Each drive servo of a small robot is pushed into the side wall from outside, its lead first. The wall is too thin to hold the screws, so a part inside must take them. Datum: the middle of the servo case, on the wall's inner face.
- Case 22.8 mm long and 12.2 high, running 15.5 mm inward.
- Two 2 × 10 tapping screws come through ears of 2.5 mm and a wall of 2.25 mm, at ±13.9 mm and mid-height.
- A rib on the body's floor stands 6.25 mm from the wall. Its top is 6.35 mm below the datum; the floor is 12.5 mm below, and rises 1.5 mm at 45° to meet the wall.
- From 21 mm above the datum the wall slopes in to a ledge, which overhangs it by 1.5 mm.
- The part goes in from above, after the servo, and mustn't turn or back away while a child drives the screws.
- A push on the wheel's rim can pull each screw with 85 N.
- The case reaches 58 °C. 300 a year.

Since the servo and its lead are already in place, the part has to be open below: a fork that drops over the case. Its bridge rests on the case and so sets the height of the screw holes. It comes down a little over 1.5 mm off the wall to pass the ledge, moves out to the wall while its legs are still above the rib, and then drops into place.

It is 6 mm thick, which fits in front of the rib with 0.25 mm to spare. The legs reach 10.5 mm down, about 4 mm past the rim of the rib, so the rib backs them while the screws go in. They end 2 mm above the floor, and 0.5 mm above its slope at the wall.

The screws reach 10 − 2.5 − 2.25 = 5.25 mm in. Without their points and the pilots' lead-in, at least 3.3 mm of full thread bites. At 85 N that is 85/(π × 2 × 3.3) = 4.1 MPa of shear round the thread, which is low for PETG. PLA would soften near the 58 °C case. Legs 5 mm wide leave plastic on both sides of the 1.6 mm pilots. It prints flat on its back, without support.

The model, in FreeCAD:

```python
"""Servo clamp. Fork that drops over the servo once its lead is through the wall, and takes both ear screws; z = 0 lies on the wall"""

import FreeCAD as App
import Part
from FreeCAD import Vector

PLAY = 0.25  # a side, between a print and what slides into it
LEAD_IN = 0.4  # half the chamfer on the legs' ends
SMALL_PILOT = 1.6
SERVO_L = 22.8
SERVO_W = 12.2
EAR_PITCH = 27.8
SERVO_WINDOW_L = SERVO_L + 2 * PLAY
CLAMP_T, CLAMP_LEG, CLAMP_BRIDGE, CLAMP_DROP = 6, 5, 2.5, 10.5
CLAMP_L = SERVO_WINDOW_L + 2 * CLAMP_LEG


def pilot(d, depth, x):
    """A hole for a tapping screw, up from the wall at x, with a lead-in."""
    r = d / 2 + 0.3
    hole = Part.makeCylinder(d / 2, depth, Vector(x, 0, 0))
    return hole.fuse(Part.makeCone(r, 0, r, Vector(x, 0, 0)))


def row(ways, pitch):
    return [(k - (ways - 1) / 2) * pitch for k in range(ways)]


def upright_edges(shape, y):
    return [
        e for e in shape.Edges
        if abs(e.CenterOfMass.z - CLAMP_T / 2) < 1e-4 and abs(e.CenterOfMass.y - y) < 1e-4
    ]


clamp = Part.makeBox(
    CLAMP_L, CLAMP_DROP + SERVO_W / 2 + CLAMP_BRIDGE, CLAMP_T, Vector(-CLAMP_L / 2, -CLAMP_DROP, 0)
)
clamp = clamp.cut(
    Part.makeBox(
        SERVO_WINDOW_L, CLAMP_DROP + SERVO_W / 2, CLAMP_T, Vector(-SERVO_WINDOW_L / 2, -CLAMP_DROP, 0)
    )
)
clamp = clamp.makeFillet(CLAMP_BRIDGE, upright_edges(clamp, SERVO_W / 2 + CLAMP_BRIDGE))
clamp = clamp.makeChamfer(2 * LEAD_IN, upright_edges(clamp, -CLAMP_DROP))
for x in row(2, EAR_PITCH):
    clamp = clamp.cut(pilot(SMALL_PILOT, CLAMP_T + 1, x))

result = clamp
Part.show(result)
```
